One small part is to serve two kinds of joint in a vacuum pump's cooling circuit, all on 10 mm stainless water pipe.

- Through the wall, twice per pump: a pipe leaves the vacuum through a round body, 246 mm inside and 250 mm outside. The pipes run 14 mm either side of a radius and parallel to it.
- The pipe is already through the wall when the part is slid on from outside.
- Turns of a cooling coil pass above and below; about 14 mm is free between them.
- End to end, three times per pump: two pipes meet, each with at least 8 mm of straight end.
- Water at up to 5 bar; vacuum on the inner side of the wall. No leaks.
- Five per pump, 1,500 a year.

Both joints need the same thing: a close, straight lap on a 10 mm pipe, for silver brazing. A plain ring does both, so five pieces per pump share one drawing. It is turned from stainless 304, which can be welded to the body.

The bore is 10.1 mm. That leaves 0.05 mm a side, a gap that draws silver filler in.

At 12 mm long, it covers 6 mm of each pipe where two meet, within their 8 mm straight ends. At 5 bar the water pulls such a joint with 0.5 × π/4 × 10² = 39 N, or 39/(π × 10 × 6) = 0.2 MPa in the braze. In the wall, the same length crosses the curved sheet and leaves about 9 mm outside.

The outside is 13 mm, which passes between the coil's turns with about 0.5 mm a side and leaves a 1.45 mm wall for welding. There is no flange, so it slides in from outside.

The model, in CadQuery:

```python
"""Sleeve."""

import cadquery as cq

PIPE_D = 10
BRAZE = 0.05
LIE = PIPE_D / 2 + BRAZE  # radius of the bore: half the pipe and the gap for the filler
SLEEVE_D = 13
SLEEVE_L = 12

outer_r = SLEEVE_D / 2
inner_r = LIE
length = SLEEVE_L

result = cq.Workplane("XY").circle(outer_r).circle(inner_r).extrude(length)
```
